Design the piece between a support leg and its rubber foot on a demolition machine.

- Above: the leg ends in two parallel 5 mm steel side walls, 148 mm apart over their outsides, cut off level over a length of 134 mm. The leg is a weldment.
- Below: a bought rubber machine foot, 130 mm across, with a flat top of 110 mm and an M12 stud 12 mm long. It stands under the middle of the leg's end and is replaced when worn, from outside, without reaching into the leg.
- The leg presses down with up to 10 kN.
- Wet concrete, rubble, mud.
- 600 a year.

The foot's stud must find a thread that can't turn or fall out, and the load has to travel from the middle of the leg to its two thin walls. A tapped plate welded under the leg does both.

I make it 12 mm thick, which gives the M12 stud a full diameter of thread and uses its whole length. Bending agrees: 10 kN spread over the foot's round 110 mm top, between walls 143 mm apart, gives 241 N m. Across the tapped hole the plate has 138 x 12 mm, so it sees 73 MPa.

At 150 x 164 mm it stands 8 mm proud of the leg on every side, enough for a fillet weld all round. The corners are rounded 12 mm. It is laser cut from S355, which welds readily to the leg, and the thread is masked for painting.

CAD program (CadQuery, mm):

```python
"""Sole."""

import cadquery as cq

LEG_W = 74
SOLE_T = 12

result = (
    cq.Workplane("XY")
    .rect(150, 2 * (LEG_W + 8))
    .extrude(SOLE_T)
    .edges("|Z")
    .fillet(12)
    .faces(">Z")
    .workplane(origin=(0, 0, SOLE_T))
    .hole(12)
)
```
